- Function: join a gearbox output to a robot's wrist fork, and let four 4 mm air hoses pass through the middle.
- Datum: the gearbox output face, height 0. Its boss is 40 mm across and stands 3.3 proud of its ring. Six M4 threads and a hole for a 3 mm dowel lie on a 30 circle.
- Fork: flat face at 38, centring bore 22 across and 4 deep, matching screw and dowel holes. Long screws come through from the fork.
- A hose sleeve, 16 in bore, ends in a flange 21.9 across and 2 thick that must be held on the output face.
- A loose stop ring, bore 44.3 and 5 thick, must turn freely near the gearbox. A dog turns with the output outside radius 25.5, up to height 4.7.
- A cable coil's hub, bore 40.2 with a flat 18.6 from the axis above height 18, must be driven round. Its gearbox end, at height 5.7, has a lip 50 across.
- Peak torque 34 N m; bending up to 150 N m.
- Enclosed; 2,000 a year.

Bending governs, not torque. The shaft is 40 mm across with a 16 mm bore and six 4.5 mm holes, which leaves a section modulus of about 5,300 mm³ at its flat: 150,000 / 5,300 = 28 MPa. C45 has ample strength, and its stiffness helps the wrist.

Nearly everything is round, so it is turned, then milled and drilled. From the gearbox end:

- a 2 mm socket that centres on the output boss;
- a recess, 22 across and 2.1 deep, that traps the sleeve's flange;
- a 48 mm collar, 1.5 clear of the dog, as the stop ring's shoulder;
- a 44 mm seat for that ring, up to height 5.7, so the coil's hub can hold it in with 0.4 of play;
- the 40 mm neck, with a flat at 18.5 that turns the coil;
- a 3 mm spigot for the fork.

A dowel at each end keeps the angular zero. The thinnest wall, 1.75 mm and 1.25 at the chamfered mouth, is between recess and screw holes. Zinc plating is masked off the fits.

The recess is 0.1 deeper than the flange, with a tolerance of +0.05 and -0. If both were 2, a flange 0.1 over size would hold the shaft 0.1 off the output face, which carries the bending. The flange must not be under size either: made 2 thick, +0.1 and -0, it has 0.15 of end play at most. The sleeve reaches 53 mm back through the gearbox's fast hollow shaft, 0.5 clear all round. That play tips its far end by 0.15 × 53 / 21.9 = 0.36, and 0.05 of side play makes 0.41, so it stays clear; with 0.3 of end play it would rub. The bore's mouth at the fork has a 1 mm radius, because the hoses twist there and can rub on a sharp edge.

The part in CadQuery (millimetres):

```python
"""Drive shaft."""

import cadquery as cq

FIT = 0.04  # comes off the diameter of a spigot, or goes onto that of a socket
LEAD_IN = 0.5
PIN_FIT = 0.02
CLEAR = {4: 4.5}

GEAR_OUT_D = 40
GEAR_OUT_BOLTS = (30, 6)  # circle, number
GEAR_OUT_BOLT = 4
GEAR_DOWEL = (3, 30)  # in the output: diameter, circle
DOWEL_LENGTH = 8  # half of it in each piece
OUTPUT = 153  # the reducer's output face, along its axis
STOP_RING = (44.3, 50, 5)
STOP_RING_Z = 0.5
SEAM_X = 189
SEAM_GAP = 2
SHAFT_D, SHAFT_NECK, SHAFT_COLLAR, SHAFT_SPIGOT, HOSE_GUARD, HOSE_GUARD_FLANGE = 44, 40, 48, (22, 3), (18, 16, 100), (22, 2)
COIL_FLAT = (18.5, 170)
FLANGE_PLAY = 0.1  # the recess is this much deeper than the hose guard's flange; tolerance +0.05, -0
MOUTH_R = 1  # on the bore's mouth at the fork, where the hoses twist
FORK_X = SEAM_X + SEAM_GAP

SHAFT_LENGTH, SHAFT_STEP = FORK_X - OUTPUT, STOP_RING_Z + STOP_RING[2] + 0.2
SHAFT_PROFILE = [(HOSE_GUARD_FLANGE[0] / 2 + LEAD_IN, 0), (GEAR_OUT_D / 2 + FIT / 2, 0), (GEAR_OUT_D / 2 + FIT / 2, -2), (SHAFT_COLLAR / 2 - LEAD_IN, -2),
                 (SHAFT_COLLAR / 2, -2 + LEAD_IN), (SHAFT_COLLAR / 2, STOP_RING_Z - 0.2), (SHAFT_D / 2, STOP_RING_Z - 0.2),
                 (SHAFT_D / 2, SHAFT_STEP - LEAD_IN), (SHAFT_D / 2 - LEAD_IN, SHAFT_STEP), (SHAFT_NECK / 2, SHAFT_STEP),
                 (SHAFT_NECK / 2, SHAFT_LENGTH - LEAD_IN), (SHAFT_NECK / 2 - LEAD_IN, SHAFT_LENGTH), (SHAFT_SPIGOT[0] / 2 - FIT / 2, SHAFT_LENGTH),
                 (SHAFT_SPIGOT[0] / 2 - FIT / 2, SHAFT_LENGTH + SHAFT_SPIGOT[1] - LEAD_IN), (SHAFT_SPIGOT[0] / 2 - LEAD_IN, SHAFT_LENGTH + SHAFT_SPIGOT[1]),
                 (HOSE_GUARD[1] / 2, SHAFT_LENGTH + SHAFT_SPIGOT[1]), (HOSE_GUARD[1] / 2, HOSE_GUARD_FLANGE[1] + FLANGE_PLAY),
                 (HOSE_GUARD_FLANGE[0] / 2, HOSE_GUARD_FLANGE[1] + FLANGE_PLAY), (HOSE_GUARD_FLANGE[0] / 2, LEAD_IN)]


def dowel_hole(z, way):
    """The blind, tight hole of the dowel that clocks a link to its reducer, going up (1) or down (-1) from z."""
    d = GEAR_DOWEL[0] - PIN_FIT
    depth = DOWEL_LENGTH / 2
    mouth = cq.Workplane("XY", origin=(0, GEAR_DOWEL[1] / 2, z))
    reamed = mouth.circle(d / 2).extrude(way * depth)
    drilled = mouth.circle(round(d - 0.2, 1) / 2).extrude(way * (depth + 1))
    return reamed.union(drilled)


shaft = (
    cq.Workplane("XZ")
    .polyline(SHAFT_PROFILE)
    .close()
    .revolve(360, (0, 0, 0), (0, 1, 0))
    .faces(">Z")
    .edges(cq.selectors.RadiusNthSelector(0))
    .fillet(MOUTH_R)
)

coil_flat = (
    cq.Workplane("XY")
    .box(100, 50, 100, centered=(True, False, False))
    .translate((0, -COIL_FLAT[0] - 50, COIL_FLAT[1] - OUTPUT))
)

bolt_holes = (
    cq.Workplane("XY")
    .polarArray(GEAR_OUT_BOLTS[0] / 2, 0, 360, GEAR_OUT_BOLTS[1])
    .circle(CLEAR[GEAR_OUT_BOLT] / 2)
    .extrude(SHAFT_LENGTH)
)

result = (
    shaft.cut(coil_flat)
    .cut(bolt_holes)
    .cut(dowel_hole(SHAFT_LENGTH, -1))
    .cut(dowel_hole(0, 1))
)
```
